A hinge pin joins a forked yoke to the body of a cleaning head. Its dry end needs a fastener that keeps it from pulling out, yet leaves the yoke free to tilt.

Datum is the outer face of the yoke's eye. A recess 14.5 mm across goes 10.5 mm in. The pin's shoulder, about 11.4 mm across, stands in it at 10.15 mm depth, and from there an M10 x 1 stud points outward, 9 mm long with a plain neck of 2.15 mm. The fastener must seat hard on that shoulder and still leave 0.1 to 0.2 mm of end play at the eye.

No water pressure reaches it, only knocks on the lance and outdoor wet. It should close the hole against dirt and take a common spanner. Plan for 8,000 a year.

The seat is deep in the recess, so the nut gets a barrel that reaches down to it. The barrel is 10.3 mm long, against 10.15 mm from eye face to pin shoulder; that difference is the 0.15 mm of end play, and tightening can't change it. At 14 mm across it has 0.25 mm of air all round in the recess and a 2 mm wall outside the thread.

The M10 x 1 thread runs 10.5 mm deep and its drilled hole 12 mm, so the 9 mm stud never bottoms. The hole is blind, with 1.8 mm of metal left under the outer face, which keeps dirt out of the thread. That floor must be flat: the 2.7 mm point of an ordinary 9 mm drill would break through it, so I stop that drill short and finish the hole with a flat-bottomed one.

The head is 3.5 mm thick, 19.05 mm across flats, and covers the recess. I turn and tap the part from hexagon bar in brass C360, which gives the flats for nothing. Barrel end and head must be parallel within 0.05 mm, a third of the play.

The part in CadQuery (millimetres):

```python
"""Pivot nut. z = 0 is the underside of the head, 0.15 mm outside the eye's face; +z points outward."""

import math
import cadquery as cq

CAP_D, CAP_T, HEX_AF = 20.5, 3.5, 19.05
STUD_M = 10
STUD_CORE = 9
CAP_TAP = 10.5
CAP_DRILL = 12
BARREL_D = 14
BARREL_L = 10.3


def hexagon(across, start, length):
    """A hexagon along z, with flats toward y."""
    return (
        cq.Workplane("XY", origin=(0, 0, start))
        .polygon(6, across / math.cos(math.pi / 6))
        .extrude(length)
    )


def cap_head():
    return (
        cq.Workplane("XZ")
        .polyline([
            (0, 0),
            (CAP_D / 2, 0),
            (CAP_D / 2, CAP_T - 0.8),
            (CAP_D / 2 - 1, CAP_T),
            (0, CAP_T),
        ])
        .close()
        .revolve(360, (0, 0), (0, 1))
        .intersect(hexagon(HEX_AF, 0, CAP_T))
    )


barrel = cq.Workplane("XY").circle(BARREL_D / 2).extrude(-BARREL_L)

result = (
    cap_head()
    .union(barrel)
    .copyWorkplane(cq.Workplane("XY", origin=(0, 0, -BARREL_L)))
    .circle(STUD_CORE / 2)
    .cutBlind(CAP_DRILL)
    .copyWorkplane(cq.Workplane("XY", origin=(0, 0, -BARREL_L)))
    .circle(STUD_M / 2)
    .cutBlind(CAP_TAP)
)
```
